- The part by which a robot's clamp holds a small gripper. It also closes the gripper's cylinder and brings in the air.
- Clamp: 12 mm round, needs at least 12 mm of length behind the gripper.
- Gripper body, measured from its rear face: 11.5 mm seat, 2.45 mm deep, then a cone at 30° to the axis down to an 11 mm bore. Two 1.5 mm cross holes at 1.7 mm depth, 4.2 mm either side of the axis.
- Piston rests on this part 4.8 mm inside the body; air has to get under it.
- O-ring 9 x 1 mm. Air connector M5 x 0.8 at the far end, reaching 5.8 mm in, flat gasket.
- Up to 0.8 MPa (76 N), plus 3 N from the sprue, 54 mm ahead of the body's rear face.
- Yearly need: 3,000.

A 12 mm clamp fixes the diameter. I make the shank 14.5 mm long, which still leaves over 12 mm to grip after a 0.7 mm chamfer at the end.

It is turned from 6061-T6 in two chuckings and anodised. The M5 port is threaded 7.2 mm deep, so 3.5 mm of wall stands around it where the clamp squeezes. From there a 2 mm passage leads forward and widens to a 5.6 mm sink under the piston.

The front end fits the body with an 11.46 mm collar, a cone that stops it, and an O-ring groove 9.4 mm in diameter. The shoulder stays 0.05 mm clear of the body, so the cone alone sets the depth.

Spring pins in two 1.5 mm cross holes hold the air's 76 N and stop the gripper from turning on its shank. The sprue adds only 3 x 54 = 162 N·mm of bending.

The part in OpenSCAD (millimetres):

```openscad
// Round shank.

$fn = 96;

LEAD_IN = 0.3;  // chamfer at holes and ends
PISTON_PLAY = 0.05;  // on the diameter
PORT_THREAD = 5;
PORT_DRILL = 4.2;
PORT_DEPTH = 7.2;
PORT_CORE_DEPTH = 9;
PASSAGE_D = 2;

CAP_LENGTH = 4.8;
CAP_COLLAR = 0.5;
CAP_PLAY = 0.04;
CAP_GAP = 0.05;
CAP_CONE_Y = 2.45;
CAP_CONE_ANGLE = 30;
CAP_PIN_D = 1.5;
CAP_PIN_Y = 1.7;

// static O-ring ahead of the pins
NECK_Y = 3;
NECK_WIDTH = 1.3;
NECK_GLAND = 0.8;

RIM_CHAMFER = 0.15;  // on the narrow lands of caps and pistons
AIR_SINK_D = 5.6;  // lets the air under the seated piston

BORE = 11;
CAP_PIN_OFFSET = 4.2;  // upright, in blind holes from the underside

SHANK_LENGTH = 14.5;
SHANK_CHAMFER = 0.7;
SHANK_D = 12;  // for a 12 mm clamp

eps = 0.01;

seat_d = BORE + CAP_COLLAR;

// Where the seat's cone has that diameter.
function cone_y(d) = CAP_CONE_Y + (seat_d - d) / 2 / tan(CAP_CONE_ANGLE);

// (r, z) from the shoulder over collar, cone and the O-ring's groove to the end.
function spigot_profile() =
    let (collar = (seat_d - CAP_PLAY) / 2,
         neck = BORE / 2 - NECK_GLAND,
         land = (BORE - PISTON_PLAY) / 2,
         front = NECK_Y + NECK_WIDTH)
    [
        [collar, -CAP_GAP],
        [collar, cone_y(2 * collar)],
        [land, cone_y(2 * land)],
        [land, NECK_Y],
        [neck, NECK_Y],
        [neck, front],
        [land, front],
        [land, CAP_LENGTH - RIM_CHAMFER],
        [land - RIM_CHAMFER, CAP_LENGTH]
    ];

module cap_pin_holes() {
    for (side = [1, -1])
        translate([side * CAP_PIN_OFFSET, 0, CAP_PIN_Y])
            rotate([90, 0, 0])
                cylinder(d = CAP_PIN_D, h = SHANK_D + 2 * eps, center = true);
}

// outside: (r, z) from the port's face to the shoulder; port: (r, z) from the air sink back to the thread.
module cap(outside, port) {
    rear = -SHANK_LENGTH;
    difference() {
        rotate_extrude()
            polygon(concat(
                [[PORT_THREAD / 2 + LEAD_IN / 2, rear]],
                outside,
                spigot_profile(),
                [[AIR_SINK_D / 2, CAP_LENGTH]],
                port,
                [[PORT_THREAD / 2, rear + LEAD_IN / 2]]
            ));
        cap_pin_holes();
    }
}

d = SHANK_D;
rear = -SHANK_LENGTH;
c = SHANK_CHAMFER;
core = PORT_DRILL / 2;
passage = PASSAGE_D / 2;

cap(
    outside = [
        [d / 2 - c, rear],
        [d / 2, rear + c],
        [d / 2, -CAP_GAP]
    ],
    port = [
        [passage, CAP_LENGTH - AIR_SINK_D / 2 + passage],
        [passage, rear + PORT_CORE_DEPTH + (core - passage) * tan(20)],
        [core, rear + PORT_CORE_DEPTH],
        [core, rear + PORT_DEPTH],
        [PORT_THREAD / 2, rear + PORT_DEPTH]
    ]
);
```
